The fixed part of a drone's V-tail. The left and right panels do the same job. Dimensions in mm on the flat panel: s outward from the body's axis, y aft from the nose.
- Root at s 39, bonded to a stub: NACA 0010, y 585.5 to 715.5. The stub's rib has windows at y 607 (22 x 6), 640 (20 x 7) and 673 (26 x 4).
- Tip at s 199, y 620.5 to 725.5, closed later by a bonded cap.
- Two carbon spars, ⌀4, at y 625 and 655, are bonded in and reach s 155.
- A control surface fills the trailing edge from s 50.5 to 181 and swings 20° each way. Its hinge line starts at y 665 and sweeps aft by 3.5°; the gap is 2.
- The hinge is a film, 126 x 12 x 0.125, half of it glued into this panel.
- Air load 5 N, about s 116.
- 100 a year, 50 for each side.

Because the section is symmetric, one shape turned over serves both sides, and all 100 are alike.

The 5 N acts 77 mm outside the root: 0.4 N m, which the two spars carry. The panel itself can be a 0.8 mm skin, laser-sintered in PA12 and lying flat. Ribs of 0.9 mm stand at the root and at s 95 and 154. Collars on them hold the spars in 4.2 mm bores, with 0.1 mm for glue all round.

A closed shell would trap its powder. The inner ribs are windowed between the spars, the root rib repeats the stub's windows, and the tip stays open for its cap.

At the cut-out a wall closes the skin 1 mm ahead of the hinge line, with 1.8 mm of end gap. Two lips form a 0.5 mm slot for the film. The slot is open at the back except at four stops, so powder can be blown out before gluing.

The part in build123d (millimetres):

```python
"""Tail panel."""

import math
from functools import cache
from build123d import *

SIDES = (1, -1)  # of the hinge line: aft, forward
WALL, RIB = 0.8, 0.9
SEAM = 0.3
GLUE = 0.1
LEAD_IN = 0.4
REAR_END = 565
TAIL_END = 745
TRAILING_EDGE = 0.8
COLLAR_L = 4
HINGE_GAP = 2
END_GAP = 1.8
LEAF_W = 12
LEAF_SLOT = 0.5
LEAF_MARGIN = 2
LEAF_STOP_W = 3
LEAF_FREE = 3.2  # the unglued width between the slots' flared mouths: 0.7% of strain at full throw
TAIL_FOIL = (0, 0.1)
TAIL_BLEND = [(9, 557, 734), (15.5, 564.5, 728), (21.5, 571, 723.5), (28, 578.5, 719), (33, 583, 716.5), (39, 585.5, 715.5)]
TAIL = [TAIL_BLEND[-1], (199, 620.5, 725.5)]
TAIL_ROOT, TAIL_TIP = (row[0] for row in TAIL)
TAIL_RIBS, TAIL_SPAR_YS, TAIL_SPAR_START = (95, 154), (625, 655), 5
TAIL_ROOT_WINDOWS = [(607, (22, 6)), (640, (20, 7)), (673, (26, 4))]  # (y, size)
TAIL_SPAR = dict(d=4, bore=3, length=150)
RUDDER_S, RUDDER_Y, RUDDER_SWEEP = (50.5, 181), 665, 3.5
BASE = (Align.CENTER, Align.CENTER, Align.MIN)
CUT = Mode.SUBTRACT
ORIGIN = [Pos(0, 0, 0)]
FOIL_STEPS = 14  # points on each side of an aerofoil
FAR = 80  # the cut-out's tool reaches this far above and below the middle plane, and aft of the hinge line's start


def sin(angle):
    return math.sin(math.radians(angle))


def cos(angle):
    return math.cos(math.radians(angle))


def about(middle, size):
    return middle - size / 2, middle + size / 2


def grown(span, by):
    return min(span) - by, max(span) + by


def facing(point, way, across=None):
    """A place whose z points the given way."""
    return Location(Plane(origin=point, x_dir=across, z_dir=way))


def block(x, y, z, mode=Mode.ADD):
    with Locations((min(x), min(y), min(z))):
        Box(*(max(span) - min(span) for span in (x, y, z)), align=Align.MIN, mode=mode)


def posts(places, d, z0, z1, mode=Mode.ADD):
    with Locations(*places), Locations((0, 0, z0)):
        Cylinder(d / 2, z1 - z0, align=BASE, mode=mode)


def funnels(places, d, size=LEAD_IN, mode=Mode.ADD):
    """The lead-in at the mouth of a bore that runs down from each place."""
    with Locations(*places), Locations((0, 0, -size)):
        Cone(d / 2, d / 2 + size, size, align=BASE, mode=mode)


def stations(y0, y1, step):
    count = max(round((y1 - y0) / step), 3)
    return [y0 + (y1 - y0) * k / count for k in range(count + 1)]


def foil_point(t, chord, foil, depth=0):
    """On a NACA four-digit section, so deep under its skin: t runs from -1 at the lower trailing edge over the nose to 1."""

    def skin(t):
        u, (camber, thickness) = t * t, foil
        half = 5 * thickness * (0.2969 * abs(t) - 0.126 * u - 0.3516 * u**2 + 0.2843 * u**3 - 0.1036 * u**4)
        mean = camber * (1 - ((u - 0.4) / (0.4 if u < 0.4 else 0.6)) ** 2)
        return Vector(u * chord, mean * chord + math.copysign(half * chord + u * TRAILING_EDGE / 2, t))

    along = (skin(t + 0.01) - skin(t - 0.01)).normalized()
    return skin(t) + Vector(along.Y, -along.X) * depth


def foil_end(chord, foil, depth):
    """Where the room inside a section runs out."""
    t = 1
    while depth > 0 and foil_point(t, chord, foil, depth).Y - foil_point(-t, chord, foil, depth).Y < 1:
        t -= 0.001
    return t


def aerofoil(x, lead, trail, z, foil, depth=0, lean=0):
    chord = trail - lead
    end = foil_end(chord, foil, depth)
    points = [foil_point(end * k / FOIL_STEPS, chord, foil, depth) for k in range(-FOIL_STEPS, FOIL_STEPS + 1)]
    outline = Edge.make_spline(points, parameters=list(range(len(points))))
    return Plane((x, lead, z), (0, 1, 0), (cos(lean), 0, sin(lean))) * Face(Wire([outline, Edge.make_line(points[-1], points[0])]))


def lofted(sections):
    with BuildPart() as body:
        loft(sections)
    return body.part


@cache
def tail(depth=0):
    """A tail panel laid flat: x is the distance from the axis."""
    return lofted([aerofoil(*row, 0, TAIL_FOIL, depth) for row in TAIL])


def spanwise(y, z, x=0):
    return facing((x, y, z), (1, 0, 0), (0, 1, 0))


RUDDER_HINGE = Pos(RUDDER_S[0], RUDDER_Y, 0) * Rot(0, 0, RUDDER_SWEEP)


def tail_window(x, mode=Mode.ADD):
    """Through a tail rib, between the spars."""
    with BuildSketch(Plane.YZ.offset(min(x))) as window:
        with Locations((sum(TAIL_SPAR_YS) / 2 + 1, 0)):
            SlotOverall(18, 5.5)
    extrude(window.sketch, max(x) - min(x), mode=mode)


def root_windows(frames):
    """Through the ribs on both sides of a tail panel's bond."""
    for at, size in TAIL_ROOT_WINDOWS:
        with BuildSketch(*(frame * spanwise(at, 0, TAIL_ROOT) for frame in frames)) as window:
            SlotOverall(*size)
        extrude(window.sketch, 2 * RIB, both=True, mode=CUT)


def leaf_seat(hinge, length, way):
    """The wall at a hinge gap, and two lips for the leaf. They are open at the back between four stops, so that the powder blows through."""
    with Locations(hinge):
        block((-5, length + 5), (0, way * (HINGE_GAP / 2 + WALL)), (-10, 10))
        block((-5, length + 5), (0, way * LEAF_W / 2), about(0, LEAF_SLOT + 2 * WALL))
        for x in stations(LEAF_MARGIN + LEAF_STOP_W, length - LEAF_MARGIN - LEAF_STOP_W, length):
            block(about(x, LEAF_STOP_W), (0, way * (LEAF_W / 2 + SEAM + WALL)), about(0, LEAF_SLOT + 2 * WALL))


def leaf_slot(hinge, length):
    half = [(HINGE_GAP / 2 - GLUE, LEAF_SLOT / 2 + LEAD_IN), (LEAF_FREE / 2, LEAF_SLOT / 2), (LEAF_W / 2 + SEAM, LEAF_SLOT / 2)]
    half += [(y, -z) for y, z in reversed(half)]
    with BuildSketch(Plane(hinge * spanwise(0, 0, LEAF_MARGIN - SEAM))) as slot:
        Polygon([(way * y, way * z) for way in SIDES for y, z in reversed(half)], align=None)
    extrude(slot.sketch, length - 2 * (LEAF_MARGIN - SEAM))


def behind_hinge(hinge, x, gap, mode=Mode.ADD):
    """All that lies more than a gap behind a hinge line, between two stations."""
    (x0, y0, _), slope = hinge.position, hinge.x_axis.direction.Y / hinge.x_axis.direction.X
    with BuildSketch(Plane.XY.offset(-FAR)) as plan:
        Polygon([(at, y0 + gap + (at - x0) * slope) for at in x] + [(at, y0 + FAR) for at in x[::-1]], align=None)
    extrude(plan.sketch, 2 * FAR, mode=mode)


RUDDER_L = (RUDDER_S[1] - RUDDER_S[0]) / cos(RUDDER_SWEEP)

spars, spar_end = [spanwise(y, 0) for y in TAIL_SPAR_YS], TAIL_SPAR_START + TAIL_SPAR["length"]
with BuildPart() as piece:
    add(tail())
    with BuildPart(mode=CUT):
        add(tail(WALL))
        with BuildPart(mode=CUT):
            block((0, TAIL_ROOT + RIB), (REAR_END, TAIL_END), (-10, 10))
            for x in TAIL_RIBS:
                block(about(x, RIB), (REAR_END, TAIL_END), (-10, 10))
            tail_window((0, TAIL_TIP), CUT)
            root_windows(ORIGIN)
            for x in (TAIL_ROOT, *TAIL_RIBS):
                posts(spars, TAIL_SPAR["d"] + 2 * (GLUE + RIB), x - COLLAR_L, x + COLLAR_L)
            behind_hinge(RUDDER_HINGE, grown(RUDDER_S, END_GAP + WALL), -HINGE_GAP / 2 - WALL)
            leaf_seat(RUDDER_HINGE, RUDDER_L, -1)
    with BuildPart(mode=CUT):
        posts(spars, TAIL_SPAR["d"] + 2 * GLUE, 0, spar_end + SEAM)
        funnels([facing((TAIL_ROOT - 0.01, y, 0), (-1, 0, 0)) for y in TAIL_SPAR_YS], TAIL_SPAR["d"] + 2 * GLUE)
        behind_hinge(RUDDER_HINGE, grown(RUDDER_S, END_GAP), -HINGE_GAP / 2)
        leaf_slot(RUDDER_HINGE, RUDDER_L)

result = piece.part
```
